Water must not get in under the power socket of an IP67 motor. The socket is a plastic moulding, screwed down face to face on a flat aluminium pad.

Its underside has a groove 1.5 mm wide and 1.2 mm deep. Measured from the socket's centre, the groove's middle line is a rectangle of 18 x 17.6 mm with 2.2 mm corner radii. Inside it lie the opening for the leads and the earth screw. Outside it stand four M2 screws, at x = ±12 and y = ±8 mm. They are small and thread into aluminium, so the seal must not need much force.

The pad runs at about 100 °C for long periods. 40,000 a year.

Small screws and steady heat call for a soft rubber that keeps its spring, so I choose silicone. The path follows the groove, and only the cross-section is open.

I make it 1 mm wide and 1.5 mm high. When the socket lies flat on the pad, the rubber is pressed to 1.2 mm, a squeeze of 20 %. Rubber keeps its volume and must spread sideways: 1.5 mm² of it goes into a groove of 1.8 mm², so the groove never fills, and the socket can close fully on the pad.

A flat-sided section stands upright in the groove during assembly, where a round cord would have to be coaxed round the corners. But the groove faces down when the socket goes onto the pad, and a plain ring 1 mm wide would have 0.25 mm of play on each side, so it could drop out and be pinched. The ring therefore has a pair of pips at the middle of each of its four sides, one inward and one outward, half way up, each 0.3 mm proud, 0.25 mm high and 1 mm long. There it is 1.6 mm across and grips the 1.5 mm groove. Its section there is 1.65 mm², and at 100 °C, where silicone has swollen by about 7 %, 1.77 mm², which still goes into 1.8 mm². The ring is pressed in a mould that parts half way up. The flash line then lies on the sides, away from the top and bottom faces that seal.

CAD program (FreeCAD, mm):

```python
"""Power gasket."""

import FreeCAD as App
import Part
from FreeCAD import Vector

GASKET_W = 1
GASKET_T = 1.5
POWER_GASKET = (18, 17.6)
PIP_PROUD, PIP_H, PIP_L = 0.3, 0.25, 1  # the pips grip the walls of the socket's groove


def rounded(size, radius, height, grow=0):
    """A block with round corners, grown all round."""
    x, y = size[0] + 2 * grow, size[1] + 2 * grow
    block = Part.makeBox(x, y, height, Vector(-x / 2, -y / 2, 0))
    corners = [e for e in block.Edges if e.BoundBox.ZLength > height / 2]
    return block.makeFillet(radius + grow, corners)


def centred_box(x, y, z, at):
    """A box centred on a point."""
    return Part.makeBox(x, y, z, at - Vector(x / 2, y / 2, z / 2))


size = POWER_GASKET
width = GASKET_W
height = GASKET_T

frame = rounded(size, 2.2, height, width / 2).cut(rounded(size, 2.2, height, -width / 2))

# A bar through the middle of each side makes its two pips, half way up
bars = []
for side in (1, -1):
    bars.append(centred_box(width + 2 * PIP_PROUD, PIP_L, PIP_H, Vector(side * size[0] / 2, 0, height / 2)))
    bars.append(centred_box(PIP_L, width + 2 * PIP_PROUD, PIP_H, Vector(0, side * size[1] / 2, height / 2)))

result = frame.multiFuse(bars).removeSplitter()
Part.show(result)
```
